Oil for a vane pump's shaft seal and vane slots is drawn out of the tank's sump through this part, which must strain it and come out from the front, strainer included, for a yearly rinse. Behind the tank's front face lie a G1/8 hole through 8.5 mm of wall, then 10.5 mm of open sump, then, from 19 mm on, a reamed 7 mm passage to the pump. The strainer is a mesh sleeve of 7 mm bore, 8 mm outside and 10.5 mm long with 0.2 mm openings; a 1 mm copper washer seals the face and an O-ring 4.5 × 1.5 mm the passage. Up to 1.5 bar drives the warm oil, and a groove of 2 × 0.4 mm farther on is meant to set the flow; 3,000 pumps a year take one each.

One screw-in stem does three jobs in line: it closes the wall, carries the sleeve across the sump and plugs into the passage. It is 25 mm long under the head, so with the washer its nose goes 5 mm into the reamed seat.

The sleeve sits on a 6.9 mm stem. Between its ends the stem is waisted to 5 mm, so oil can enter through the mesh all round. From there a 2 mm cross hole leads into a 2.5 mm bore that leaves at the nose. The cross hole has 3.1 mm² against 0.8 mm² in the groove, so the groove still sets the flow.

The O-ring's groove is 4.6 mm across. In the 7 mm seat that leaves 1.2 mm for a 1.5 mm cord, a squeeze of 20%. Oil therefore can't slip past the strainer.

The 8 mm sleeve passes through the G1/8 thread, so everything comes out with a 14 mm spanner. Brass C360 cuts cleanly in such small bores and grooves, and the part is turned from bar.

CAD program (FreeCAD, mm):

```python
"""Feed jet. z = 0 is the head's underside, a washer's 1 mm in front of the tank's face; z points out of the tank."""

import math

import FreeCAD as App
import Part
from FreeCAD import Vector

G18 = 9.728
JET_SEAT = 7
JET_HEAD, JET_HEAD_T = 14, 5
JET_L = 25
JET_THREAD = 9
JET_STEM = JET_SEAT - 0.1
JET_NECK, JET_WAIST, JET_GROOVE = (8.2, -2, 0), (5, -18, -10.5), (4.6, -23.5, -21.5)  # diameter, from, to
FEED_BORE = 2
JET_BORE_AT = -15
JET_LEAD = 2.5
JET_LEAD_L = 11.5


def turned(*outline):
    """A solid about z from its half section (r, z)."""
    points = [Vector(r, 0, z) for r, z in outline]
    face = Part.Face(Part.makePolygon(points + points[:1]))
    return face.revolve(Vector(0, 0, 0), Vector(0, 0, 1), 360)


def ring(bore, outside, height):
    return Part.makeCylinder(outside / 2, height).cut(Part.makeCylinder(bore / 2, height))


def hexagon(flats, low, high):
    r = flats / 2 / math.cos(math.pi / 6)
    points = [Vector(r * math.cos(i * math.pi / 3), r * math.sin(i * math.pi / 3), low) for i in range(6)]
    return Part.Face(Part.makePolygon(points + points[:1])).extrude(Vector(0, 0, high - low))


def drilled(d, low, depth, point=0.18):
    """A hole up from z = low, with the drill's point."""
    return turned((0, low), (d / 2, low), (d / 2, low + depth), (0, low + depth + point * d))


def jet_outline():
    """(r, z) from the nose to the head's underside."""
    r, thread = JET_STEM / 2, G18 / 2
    return [(r - 0.4, -JET_L), (r, 0.4 - JET_L), (r, -JET_THREAD), (thread - 0.8, -JET_THREAD), (thread, 0.8 - JET_THREAD), (thread, 0)]


bore = FEED_BORE

part = turned((0, -JET_L), *jet_outline(), (0, 0)).fuse(hexagon(JET_HEAD, 0, JET_HEAD_T))
for d, low, high in JET_NECK, JET_WAIST, JET_GROOVE:
    part = part.cut(ring(d, JET_HEAD, high - low).translated(Vector(0, 0, low)))
part = part.cut(drilled(JET_LEAD, -JET_L, JET_LEAD_L))
part = part.cut(Part.makeCylinder(bore / 2, JET_STEM, Vector(0, 0, JET_BORE_AT), Vector(0, -1, 0)))

result = part.removeSplitter()
Part.show(result)
```
